- Fixed axle for a 15 kg spool of welding wire on a robot, with a brake that stops the spool from running on.
- Datum: the outer face of the post that carries it; z outward.
- Foot: it stands on a 24 mm spigot at z = 15. An M12 screw comes through from behind and reaches 17 mm into the axle.
- Hub: plastic, bore 20.1 mm, z = 20 to 94, with the spool's middle at z = 76.
- Friction washer behind the hub: 21 x 44 mm, z = 19 to 20.
- In front of the hub: a washer of 20 mm bore, a spring of 21 mm bore from z = 95.5 to 115.5, an end washer of 10.5 mm bore and an M10 lock nut, which ends at z = 129.4. The spring presses with 80 N.

Everything here lies on one axis, so the axle is turned from C45 bar in one piece and blackened.

The foot is a flange 45 mm across and 4 mm thick. Its front face backs the whole friction washer. The M12 thread behind it is 22 mm deep, which leaves 5 mm beyond the screw's end.

A 19.9 mm journal carries the hub. The spool's 147 N acts 57 mm from the flange: 8.4 N m. Even where the threaded hole weakens the journal, that is only 13 MPa, so the hub's bore sets the diameter, and strength doesn't.

The journal runs on to z = 108, inside the spring, and keeps it central. There it steps down to an M10 stud, so the end washer can press the spring without meeting the shoulder. The stud ends at z = 134, 4.6 mm beyond the lock nut, whose nylon ring is then fully on the thread.

The part in FreeCAD (millimetres):

```python
"""Spool axle."""

import math
import FreeCAD as App
import Part
from FreeCAD import Vector

LEAD_IN = 0.5
PITCH = {3: 0.5, 4: 0.7, 5: 0.8, 6: 1, 8: 1.25, 10: 1.5, 12: 1.75, 16: 2}
TAP_DRILL = {3: 2.5, 4: 3.3, 5: 4.2, 6: 5, 8: 6.8, 10: 8.5, 12: 10.2, 16: 14}
DRILL_POINT = 140


def slope(angle):
    return math.tan(math.radians(angle))


def turned(profile):
    """A profile of (radius, height), revolved about z."""
    points = [Vector(r, 0, h) for r, h in profile]
    face = Part.Face(Part.makePolygon(points + points[:1]))
    return face.revolve(Vector(0, 0, 0), Vector(0, 0, 1), 360)


def tapped_hole(size, level, depth):
    """A blind tapped hole that goes up from the level, depth at full size."""
    r, core = size / 2, TAP_DRILL[size] / 2
    drilled = depth + 2.5 * PITCH[size]
    return turned([
        (0, level),
        (r, level),
        (r, level + depth),
        (core, level + depth),
        (core, level + drilled),
        (0, level + drilled + core / slope(DRILL_POINT / 2)),
    ])


HOOD_BACK = 12
HUB_START = 20
AXLE_D = 20
AXLE_SEAT = HOOD_BACK + 3
BRAKE_STUD = (108, 134)
SPOOL_AXLE = [
    (0, AXLE_SEAT),
    (22.5, AXLE_SEAT),
    (22.5, HUB_START - 1),
    (AXLE_D / 2 - 0.05, HUB_START - 1),
    (AXLE_D / 2 - 0.05, BRAKE_STUD[0] - LEAD_IN),
    (AXLE_D / 2 - 0.55, BRAKE_STUD[0]),
    (5, BRAKE_STUD[0]),
    (5, BRAKE_STUD[1] - 1),
    (4, BRAKE_STUD[1]),
    (0, BRAKE_STUD[1]),
]

result = turned(SPOOL_AXLE).cut(tapped_hole(12, AXLE_SEAT, 22))
Part.show(result)
```
